- Grips the round ground pin of a mains plug. Datum: the pin's axis, on top of the ground strap; mm.
- Pin: 4.8 in diameter, coming down the axis; its tip stops at z = 2.3.
- Strap: flat steel, 8.5 wide, with a 2.1 hole on the axis. A rivet head 1.2 high may stand on the clip.
- Ground must make before the live contacts, which grip their blades at z = 14. The pin is at least 3.2 longer than the blades.
- Plastic walls 4.9 either side of the axis, from z = 14.1 up, limit how far the clip can open when a plug is rocked. It must not bend for good before it meets them.
- It should add only a little to the plug's pull-out force, which is limited to 67 N in all.
- 320,000 a year.

Two leaves rise from a flat web and close on the pin from both sides. The throat is 16 mm up, 2 mm above the live contacts' grip. Together with the longer pin, that lets ground touch about 3 mm of travel before the blades do.

The part is phosphor bronze, stamped in a progressive die. A light grip is wanted, so the sheet is 0.8 mm and the leaves 6 mm wide. The throat rests 3.6 mm open, and the pin spreads it by 1.2 mm. I estimate about 7 N, to be tested.

The tips flare outward at 30 degrees to guide the pin in. They meet the plastic walls when the throat has moved about 0.9 mm, against an estimated 1.25 mm for a permanent set.

The web carries a 2.1 mm hole on the axis for the rivet. With the rivet's head on 0.8 mm of sheet, the stack is 2.0 mm high and clears the pin by 0.3 mm.

CAD program (CadQuery, mm):

```python
"""Ground clip."""

from math import asin, atan2, cos, hypot, radians, sin
import cadquery as cq

SPRING_R = 2
FLARE = 30
FLARE_L = 2
CLIP_T, CLIP_ROOTS, CLIP_W, CLIP_H, PIN_GAP = 0.8, (2.2, 2.2), 6, 16, 3.6  # 7 N on the pin; its throat stands above the live contacts': ground makes first
RIVET_HOLE = 2.1


def leaf_line(thickness, root, height, gap, offset):
    """Line at an offset outside the middle of a leaf that rises from its root, leans in to the throat, then flares."""
    radius, flare = (SPRING_R + 0.5) * thickness, radians(FLARE)
    throat = (gap + thickness) / 2 + radius  # centre of the throat's bend
    run, rise = throat - root, height - thickness / 2 - radius
    lean = asin(2 * radius / hypot(run, rise)) - atan2(run, rise)
    root_r, throat_r = radius + offset, radius - offset
    root_z = thickness / 2 + radius  # centre of the root's bend
    y, z = throat - throat_r * cos(flare), height + throat_r * sin(flare)
    return [
        (root, root_z - root_r),
        (root + root_r * cos(lean), root_z + root_r * sin(lean)),
        (throat - throat_r * cos(lean), height - throat_r * sin(lean)),
        (y, z),
        (y + FLARE_L * sin(flare), z + FLARE_L * cos(flare)),
    ]


def leaf(thickness, root, height, gap, width):
    """One leaf with its half of the web."""
    outer = leaf_line(thickness, root, height, gap, thickness / 2)
    inner = leaf_line(thickness, root, height, gap, -thickness / 2)
    return (
        cq.Workplane("YZ")
        .moveTo(0, 0)
        .lineTo(*outer[0])
        .tangentArcPoint(outer[1], relative=False)
        .lineTo(*outer[2])
        .tangentArcPoint(outer[3], relative=False)
        .lineTo(*outer[4])
        .lineTo(*inner[4])
        .lineTo(*inner[3])
        .tangentArcPoint(inner[2], relative=False)
        .lineTo(*inner[1])
        .tangentArcPoint(inner[0], relative=False)
        .lineTo(0, thickness)
        .close()
        .extrude(width / 2, both=True)
    )


def jaws(thickness, roots, height, gap, width):
    """Two leaves and the web between their roots."""
    left, right = (leaf(thickness, root, height, gap, width) for root in roots)
    return right.union(left.mirror("XZ"))


clip = jaws(CLIP_T, CLIP_ROOTS, CLIP_H, PIN_GAP, CLIP_W)
clip = clip.cut(cq.Workplane("XY").circle(RIVET_HOLE / 2).extrude(CLIP_T))

result = clip
```
